Cables enter a robot's forearm from behind, through the middle of an oil-filled gear case. This part keeps oil and cables apart, and turns with the output gear. Heights are from the case's floor.

- Output gear: 70 mm bore, free from 0 to 24.
- Cover: outer face at 114, with a shaft seal 70 × 90 × 10 mm just inside it.
- A cap behind the cover leaves 13 mm of room above that face.
- Another gear's tips pass 48 mm from the axis.
- Cable bundle: about 22 mm, loose and twisting.
- Motion: ±300° at up to 170°/s, two shifts a day.
- No oil may creep past the joint with the gear.
- 1,000 a year.

The seal and the gear's bore both ask for 70 mm, so one plain diameter does both jobs. I make it 70.06: pressed 24 mm deep into the gear it holds by itself and needs no screws in the oil. A dry press fit can still let oil creep along fine scratches, so both faces are degreased and pressed together with anaerobic retaining compound, which closes the joint. The tube clears the passing gear tips by 13 mm.

The tube is 120 mm long. It ends 6 mm beyond the cover, so the lip never runs near the edge, and 7 mm short of the cap. A 60 mm bore leaves a 5 mm wall, stiff enough to press and grind, and gives the bundle 2.7 times its own width. Chamfers of 1.5 mm lead it into the gear and the seal.

The lip rubs back and forth on one narrow band. I therefore turn it from 42CrMo4 tube, harden it to 50 HRC and plunge-grind the outside, which leaves no spiral marks to pump oil out.

CAD program (build123d, mm):

```python
"""Cable tube."""

from build123d import *

LEAD_IN = 0.8
HEAVY = 0.06  # press fit in the output gear's bore, on the diameter
FRONT = (1, 0, 0)
LEFT = (0, 1, 0)
REAR_SEAL = (70, 90, 10)
CHAMBER = 88
LID_H = 26


def facing(at, out):
    """The plane at a point whose z looks out."""
    out = Vector(out).normalized()
    across = Vector(LEFT if abs(out.X) > 0.01 and abs(out.Y) < 0.9 else FRONT)
    return Plane(at, x_dir=across - out * across.dot(out), z_dir=out)


def outline(points):
    """The face inside corners (x, y), or (x, y, radius) where one is rounded."""
    face = Face(Wire.make_polygon([p[:2] for p in points]))
    for x, y, radius in (p for p in points if len(p) == 3):
        face = face.fillet_2d(radius, [face.vertices().sort_by_distance((x, y, 0))[0]])
    return face


def spin(profile, plane=Plane.XY, mode=Mode.ADD):
    """Revolves a profile of (r, z) about the plane's z."""
    upright = Plane(plane.origin, x_dir=plane.x_dir, z_dir=-plane.y_dir)
    return revolve(upright * outline(profile), Axis(plane.origin, plane.z_dir), mode=mode)


def stepped(outside, inside=(), edge=LEAD_IN, sharp=0):
    """The profile of a turned piece from its steps (diameter, from, to), rising in z, with every outer corner chamfered but those of the diameter sharp."""
    skin = [(d / 2, z) for d, low, high in outside for z in (low, high)]
    bore = [(d / 2, z) for d, low, high in inside for z in (low, high)] or [(0, skin[0][1]), (0, skin[-1][1])]
    loop, profile = [Vector(p) for p in skin + bore[::-1]], []
    for before, here, after in zip(loop[-1:] + loop, loop, loop[1:] + loop[:1]):
        a, b = here - before, after - here
        cut = min(edge, a.length / 2.5, b.length / 2.5) if here.X not in (0, sharp / 2) and a.cross(b).Z > 0 else 0
        profile += [here - a.normalized() * cut, here + b.normalized() * cut] if cut else [here]
    return [(round(p.X, 3), round(p.Y, 3)) for p in profile]


def hole_profile(holes):
    r, deep = holes.d / 2, holes.depth
    top = [(0, holes.counterbore[1]), (holes.counterbore[0] / 2, holes.counterbore[1]), (holes.counterbore[0] / 2, 0), (r, 0)] if holes.counterbore else [(0, 1), (r, 1)]
    if holes.countersink:
        top = [(0, 1), (holes.countersink / 2 + 1, 1), (r, r - holes.countersink / 2)]
    if holes.through:
        return top + [(r, -deep - 1), (0, -deep - 1)]
    core = holes.tap_drill / 2 if holes.kind == "tapped" else r - (0.1 if holes.d <= 13 else 0.25) * (holes.kind == "reamed")
    deep, end = (deep, deep + 2 * holes.pitch) if holes.kind == "tapped" else (deep + 1, deep + 1)
    return top + [*dict.fromkeys([(r, -deep), (core, -deep), (core, -end)]), (0, -end - 0.6 * core)]


def drill(*patterns):
    tools = []
    for holes in patterns:
        tool = Solid.revolve(Plane.XZ * outline(hole_profile(holes)), 360, Axis.Z)
        tools += [facing(p, holes.out).location * tool for p in holes.points]
    add(tools, mode=Mode.SUBTRACT)


def turned(profile, *holes):
    with BuildPart() as piece:
        spin(profile)
        if holes:
            drill(*holes)
    return piece.part


CABLE_TUBE = stepped([(REAR_SEAL[0] + HEAVY, 0, CHAMBER + LID_H + 6)], [(60, 0, CHAMBER + LID_H + 6)], 1.5)

result = turned(CABLE_TUBE)
```
